The cargo compartment of a hospital robot needs a finished edge between its ABS liner and its curved door, to keep spills and loose vials in and dirt out; 1,000 a year, wiped with disinfectant. Heights are from the floor and radii from the robot's upright axis. The liner's rim is 3 mm thick, 230 mm wide inside, from 617 to 905 mm up, with 20 mm corners. The door's inside has a radius of 198 mm; its shut top edge, 922 mm up, curls in to 183.5 mm, and the door sinks 280 mm past this piece. Its top corners are cut, from 102 mm off the middle down to 898 mm up at 146 mm off the middle, so the curl comes in only to 192 mm at 115 mm off the middle, and to 197 mm at 136 mm. Above the door, the cap's inner face lies 187.5 mm ahead of the axis at 925 mm up, and the gap there needs a seat for a soft seal.

The frame must bond to the liner and survive wiping, so it is moulded in the same ABS, with a rebate that takes the liner's rim.

Along the bottom, a lip stands 15 mm above the compartment's floor at its ends and, since its top leans, 17.6 mm in the middle. It holds back liquid and vials. The face follows the door at 189 mm radius. A rib round sill and jambs reaches out to 195 mm and closes the slot behind the door to 3 mm, too narrow for a tube.

The door's curl would hit a straight frame at the top. So the face steps back to 177 mm between 862 and 886 mm up, which clears the curl by 6.5 mm. From there a hood, in the middle 2.4 mm thick at its root and 2.2 mm at its tip, reaches forward to the cap, stopping 0.8 mm short. Its underside and the door's top edge are both drafted, which leaves 3.7 mm between them in the middle, so a 5 mm foam strip is squeezed by a quarter there, and by more at the corners.

The opening's edges lean 3.5 degrees, so the mould's halves can shut there.

CAD program (FreeCAD, mm):

```python
"""Door frame. Bonded on the liner's rim: its lip keeps spills in, its rib closes the slot behind the door to 3 mm, and its hood carries the head seal"""

import FreeCAD as App
import Part
from FreeCAD import Vector
from math import radians, tan

COVER_PLAY = 0.3
SHUT_OFF = 3.5  # the lean of an opening's edge, where the mould's halves shut on each other
BLACK_WALL = 3
SILL_Z = 642
DOORWAY_CORNER_Z = 898
BROW_HALF = 92
BROW_Z = 925
DOOR_R = 201
DOOR_HALF = 146
DOOR_TOP_HALF = BROW_HALF + 10
DOOR_TRAVEL = 280
DOOR_Z1 = SILL_Z + DOOR_TRAVEL
CAP_WALL = 3.5
CAP_Z0 = 745
CAP_R0, CAP_R1, CAP_CURL_Z, CAP_TOP_R, CAP_TOP_Z = 210.5, 209, 890, 191, 1000
ROOF_Z = 950
BROW_Y, BROW_R = -191, 320
SHELF_Z = 532
FLOOR_Z, LIP_H, LIP_CORNER = SILL_Z - 25, 15, 3  # the floor is a well behind a lip, which the open door's curl covers
LINER_WALL = 3
FRAME_R, FRAME_HEAD_R, FRAME_KNEE_ZS, FRAME_WALL, FRAME_LAND, FRAME_GAP = 189, 177, (862, 886), 3.5, 2.3, 3
FRAME_HALF, FRAME_ZS, FRAME_RIB, FRAME_ROUND, JAMB_Y = 138, (FLOOR_Z - 6, 930), 2, 1.5, -145
HOOD_T = 3
HOOD_PLAY = 0.8
HOOD_DRAFT = 0.55
MOUTH_W, MOUTH_Z1, MOUTH_CORNER = 230.4, 905.4, 19  # the liner's inside at its rim; its own corners are 20


def both_sides(half):
    """A symmetric outline from its right half."""
    return [*half, *[(-x, y) for x, y in reversed(half) if x]]


def outline(y, points):
    """An upright polygon at y, from (x, z) corners."""
    corners = [Vector(x, y, z) for x, z in points]
    return Part.Face(Part.makePolygon(corners + corners[:1]))


def turned(profile):
    """A body of revolution about z from (radius, z) corners."""
    return outline(0, profile).revolve(Vector(0, 0, 0), Vector(0, 0, 1), 360)


def gate_land(radius, z):
    """A tab under the middle of a curved panel's hidden edge, where its gate is cut"""
    tab = Part.makeBox(12, 2 * BLACK_WALL, 4, Vector(-6, 0.2 - radius, z - 2))
    return tab.makeFillet(1, [e for e in tab.Edges if e.BoundBox.YLength > BLACK_WALL])


def cap_side(inset):
    foot = Vector(CAP_R0 + 0.1 - inset, 0, CAP_Z0 - 10)
    knee = Vector(CAP_R1 - inset, 0, CAP_CURL_Z)
    top = Vector(CAP_TOP_R - inset, 0, CAP_TOP_Z)
    # the curl is an arc tangent to the wall at the knee
    wall = (knee - foot).normalize()
    inward = Vector(-wall.z, 0, wall.x)
    chord = top - knee
    radius = chord.dot(chord) / (2 * chord.dot(inward))
    centre = knee + inward * radius
    middle = centre + ((knee + top) * 0.5 - centre).normalize() * radius
    edges = [Part.LineSegment(foot, knee).toShape(), Part.Arc(knee, middle, top).toShape()]
    edges += Part.makePolygon([top, Vector(0, 0, CAP_TOP_Z), Vector(0, 0, foot.z), foot]).Edges
    return Part.Face(Part.Wire(edges)).revolve(Vector(0, 0, 0), Vector(0, 0, 1), 360)


def cap_wall(inset):
    # the brow is flatter than the body
    brow = Part.makeCone(BROW_R - inset + 12, BROW_R - inset - 12, 400, Vector(0, BROW_Y + BROW_R, BROW_Z - 200))
    return cap_side(inset).common(brow)


def frame_skin(inset):
    """The door frame's face follows the door; its head stands back, so that the door's curl passes."""
    low, high = FRAME_R - inset, FRAME_HEAD_R - inset
    return turned([(0, SHELF_Z), (low, SHELF_Z), (low, FRAME_KNEE_ZS[0]), (high, FRAME_KNEE_ZS[1]), (high, CAP_TOP_Z), (0, CAP_TOP_Z)])


def frame_prism(half, z0, z1, corner, draft=0, low_corner=0):
    """Through the door frame along y; it has these sizes at the jambs, and narrows toward the door by its draft."""
    reach = 55
    grow = reach * tan(radians(draft))
    prism = Part.makeWedge(
        -half + grow, JAMB_Y - reach, z0 + grow, z0 - grow, -half - grow,
        half - grow, JAMB_Y + reach, z1 - grow, z1 + grow, half + grow,
    )
    middle = (z0 + z1) / 2
    low = [e for e in prism.Edges if abs(e.CenterOfMass.y - JAMB_Y) < 10 and e.CenterOfMass.z < middle]
    prism = prism.makeFillet(low_corner or corner, low)
    high = [e for e in prism.Edges if abs(e.CenterOfMass.y - JAMB_Y) < 10 and e.CenterOfMass.z > middle]
    return prism.makeFillet(corner, high)


def over_door(rise, draft):
    """The room behind the brow that lies above the hood's underside, raised by rise. It follows the door's top edge and corners."""
    reach = 55
    slope = tan(radians(draft))
    lift = BROW_Z - DOOR_Z1 + rise - reach * slope
    view = outline(JAMB_Y + reach, both_sides([(DOOR_TOP_HALF, DOOR_Z1 + lift), (DOOR_HALF, DOORWAY_CORNER_Z + lift), (DOOR_HALF, ROOF_Z + rise)]))
    return view.extrude(Vector(0, -2 * reach, 2 * reach * slope))


def frame_hood():
    """Reaches over the shut door to the brow."""
    hood = over_door(0, HOOD_DRAFT).cut(over_door(HOOD_T, -HOOD_DRAFT))
    return hood.common(cap_wall(CAP_WALL + HOOD_PLAY))


def frame_form():
    z0, z1 = FRAME_ZS
    skin, border = frame_skin(0), frame_prism(FRAME_HALF, z0, z1, 8, 0.6)
    form = Part.makeCylinder(DOOR_R - BLACK_WALL - FRAME_GAP, z1 - z0 + 10, Vector(0, 0, z0 - 10))  # the rib along sill and jambs
    form = form.cut(frame_prism(FRAME_HALF - FRAME_RIB, z0 + FRAME_RIB + 0.6, z1, 6, -0.6))
    form = form.cut(over_door(HOOD_T / 2, 0))
    form = form.fuse(skin).fuse(frame_hood())
    form = form.common(border).removeSplitter()
    roots = []  # of rib and hood, and both knees
    for e in form.Edges:
        middle = Part.Vertex(e.valueAt((e.FirstParameter + e.LastParameter) / 2))
        if middle.distToShape(skin.Shells[0])[0] < 0.01 < middle.distToShape(border.Shells[0])[0]:
            roots.append(e)
    form = form.makeFillet(FRAME_ROUND, roots)
    return form.fuse(gate_land(FRAME_R, z0))


def frame_core():
    seat = LINER_WALL + COVER_PLAY
    core = frame_prism(MOUTH_W / 2 + seat, FLOOR_Z - seat, MOUTH_Z1 + seat, MOUTH_CORNER + seat)
    core = core.common(frame_skin(FRAME_LAND))
    core = core.fuse(frame_skin(FRAME_WALL))
    return core.fuse(frame_prism(MOUTH_W / 2, FLOOR_Z + LIP_H, MOUTH_Z1 - 2, MOUTH_CORNER, SHUT_OFF, LIP_CORNER))


result = frame_form().cut(frame_core())
Part.show(result)
```
